Four free rollers sit round a toy's wheel, clamped between a front plate and this back plate; 800,000 back plates are needed a year. This is the inner of the wheel's two rows; the outer one, 13.5 mm further out, is turned 45° to it and driven by the same shaft. The datum is the plane of the rollers' axes, z outward. The axes lie 21 mm from the centre on the four sides of a square. Each roller is 15 mm across at its middle and 23 mm long, with 3 mm stubs to 27 mm overall, and must spin freely. On the diagonals, 23.6 mm out, the front plate has 3.9 mm bosses reaching to z = −1.6, bored for 2 × 6 screws. A 3.5 mm square shaft drives the wheel with 0.09 N m; its flats face the diagonals. A gear hub 7 mm across ends at z = −5.5, and the arm's boss round it, about 10 mm across, at z = −5.9; the arm's face lies at z = −10. The rollers touch the floor at 28.5 mm radius, and one may carry the whole 7 N toy.

Splitting the wheel in the plane of the roller axes lets each plate hold half of every stub's seat, so the rollers are simply laid in and no axles are threaded. The seats are 3.2 mm across for the 3 mm stubs. The spoke tips stand 23.4 mm apart, which gives a roller 0.4 mm of end play.

That leaves the diagonals for four spokes. Between them the outline curves in to 11.3 mm from the centre, 2.2 mm clear of the rollers' middles. Small beads there narrow that to 1.55 mm, and near the rollers' ends the gap is 1.4 mm. The tips end at 27.5 mm. This row's own rollers don't reach that far on the diagonals, but the outer row has a roller there at 28.5 mm, which meets the floor first.

I mould the plate in ABS as a hollow star with walls of about 1 mm; solid spokes would sink and cool slowly. Only the tips are solid, nearly 3 mm thick beside the screws; they set the cooling time and may sink a little. Each tip has a socket of about 4.2 mm that locates the front plate's boss and a sunk seat for the screw's head.

The hub holds a 3.66 mm square, turned to face the diagonals, so the shaft fixes the angle of this row. It is 5.4 mm deep and ends 0.1 mm short of the gear's hub.

The part in CadQuery (millimetres):

```python
"""Inner wheel plate. The inner row's back; its square sets that row 45 degrees on."""

import math
import cadquery as cq

WHEEL_R = 28.5
DRAFT = 1.0
BOSS_DRAFT = 0.6
SMALL_CLEAR = 2.3
SHAFT_AF = 3.5
SHAFT_CORNERS = 4.5
HUB_D = 7
ROWS = (84, 70.5)
ROLLER_AXIS, ROLLER_LONG, ROLLER_PLAY = 21, 23, 0.4
STUB_D, STUB_END, STUB_PLAY, STUB_GAP = 3, 13.5, 0.2, 0.6  # the roller's own axle ends; the gap beyond them clears the scar that moulding leaves on their ends
TIP_R, SPOKE_R, TIP_HIGH, SPOKE_SCREW_R, SPOKE_HEAD = 20.2, 27.5, 4, 23.6, -3.2
STAR_WAIST, STAR_BLEND, STAR_END, STAR_WALL = 11.3, 21, 25.6, 1.05
HUB_RING_D = 21.5
HUB_HIGH = 5.2
WHEEL_SEAT = 65


def tan(degrees):
    return math.tan(math.radians(degrees))


def post(d, z0, z1, at=(0, 0), draft=BOSS_DRAFT):
    """A round boss or hole, d across at z0, narrowing toward z1."""
    high = abs(z1 - z0)
    base = cq.Vector(*at, min(z0, z1))
    if not draft:
        return cq.Workplane(obj=cq.Solid.makeCylinder(d / 2, high, base))
    wide, narrow = d / 2, d / 2 - high * tan(draft)
    low, top = (wide, narrow) if z1 > z0 else (narrow, wide)
    return cq.Workplane(obj=cq.Solid.makeCone(low, top, high, base))


def hole(d, z0, z1, at=(0, 0)):
    return post(d, z0, z1, at, 0)


def rib(x0, x1, y0, y1, z0, z1, draft=BOSS_DRAFT):
    return (
        cq.Workplane("XY", origin=((x0 + x1) / 2, (y0 + y1) / 2, z0))
        .rect(x1 - x0, y1 - y0)
        .extrude(z1 - z0, taper=draft)
    )


def turned(profile):
    """A profile of (radius, z) points, turned about z."""
    return cq.Workplane("XZ").polyline(profile).close().revolve(360, (0, 0), (0, 1))


def around(tool, start=0):
    """Four copies of a piece, a quarter turn apart about z."""
    ring = tool.rotate((0, 0, 0), (0, 0, 1), start)
    for k in range(1, 4):
        ring = ring.union(tool.rotate((0, 0, 0), (0, 0, 1), start + 90 * k))
    return ring


def square(flats, z0, z1, angle=0, draft=0):
    outline = cq.Sketch().rect(flats, flats).vertices().fillet(0.3).reset()
    return (
        cq.Workplane("XY", origin=(0, 0, z0))
        .placeSketch(outline)
        .extrude(z1 - z0, taper=draft)
        .rotate((0, 0, 0), (0, 0, 1), angle)
    )


def square_bore(fit, z0, z1, angle=0, draft=0):
    """Keys a piece to a wheel's shaft, which enters at z0; fit is the clearance across the flats."""
    entry = post(SHAFT_CORNERS + 0.5, z0, z0 + math.copysign(0.9, z1 - z0), draft=45)
    return square(SHAFT_AF + fit, z0, z1, angle, draft).union(entry)


SPOKES = [45 + 90 * k for k in range(4)]


def star(less):
    """A carrier's outline: four spokes on the diagonals, blended into the hub by an arc round each roller."""
    return (
        cq.Sketch()
        .circle(STAR_END if not less else TIP_R)
        .parray(STAR_WAIST + STAR_BLEND, 0, 360, 4)
        .circle(STAR_BLEND + less, mode="s")
        .reset()
    )


def star_crown(less):
    return turned([(0, 0), (STAR_END + 1, 0), (STAR_END + 1, TIP_HIGH - 2.2 - less), (STAR_END - 1.2, TIP_HIGH + 0.5 - less), (HUB_RING_D / 2, HUB_HIGH - less), (0, HUB_HIGH - less)])


def stub_seats():
    """Rods along the four rollers' axes, as long as their stubs with play."""
    r, end = (STUB_D + STUB_PLAY) / 2, STUB_END + STUB_GAP
    return around(cq.Workplane("XZ", origin=(ROLLER_AXIS, end, 0)).circle(r).extrude(2 * end))


def spider():
    """Half a carrier below the rollers' plane: a hollow star, and notched tips with the stubs' seats."""
    tip, end = TIP_HIGH, ROLLER_LONG / 2 + ROLLER_PLAY / 2
    tips = (
        cq.Workplane("XZ")
        .moveTo(SPOKE_R, 0)
        .bezier([(SPOKE_R - 0.1, tip), (SPOKE_R - 3.2, tip)], includeCurrent=True)
        .lineTo(TIP_R + 3.2, tip)
        .bezier([(TIP_R + 0.1, tip), (TIP_R, 0)], includeCurrent=True)
        .close()
        .revolve(360, (0, 0), (0, 1))
        .intersect(rib(end, WHEEL_R + 2, end, WHEEL_R + 2, 0, tip + 1))
    )
    hollow = (
        cq.Workplane("XY")
        .placeSketch(star(STAR_WALL))
        .extrude(HUB_HIGH, taper=DRAFT)
        .intersect(star_crown(STAR_WALL))
        .cut(post(HUB_D + 0.6, HUB_HIGH, 0))
    )
    half = (
        cq.Workplane("XY")
        .placeSketch(star(0))
        .extrude(HUB_HIGH + 1, taper=DRAFT)
        .intersect(star_crown(0))
        .cut(hollow)
        .union(around(tips))
    )
    for y in (-2.2, 0, 2.2):
        half = half.union(around(post(1.3, 0, 0.8 * HUB_HIGH, (STAR_WAIST, y))))
    notch = rib(SPOKE_R - 1.5, SPOKE_R + 1, -0.9, 0.9, 0.45 * tip, 1.1 * tip, 0)
    for a in (-9.5, 0, 9.5):
        half = half.cut(around(notch, SPOKES[0] + a))
    return half.cut(stub_seats()).mirror("XY")


hub_end = WHEEL_SEAT + 0.1 - ROWS[1]
socket_end = 0
key_angle = -45

back = -HUB_HIGH
screw = (SPOKE_SCREW_R, 0)
plate = (
    spider()
    .union(post(HUB_D + 0.6, back + 0.2, hub_end))
    .union(around(post(6.3, 0, back, screw, draft=3), SPOKES[0]))
    .cut(around(hole(4.1, back - 1, SPOKE_HEAD, screw), SPOKES[0]))
    .cut(around(hole(SMALL_CLEAR, back, 1, screw), SPOKES[0]))
    .cut(around(post(4.17, 0.1, -1.7, screw, draft=3), SPOKES[0]))
    .cut(square_bore(0.16, hub_end, socket_end, key_angle, BOSS_DRAFT))
)

result = plate
```
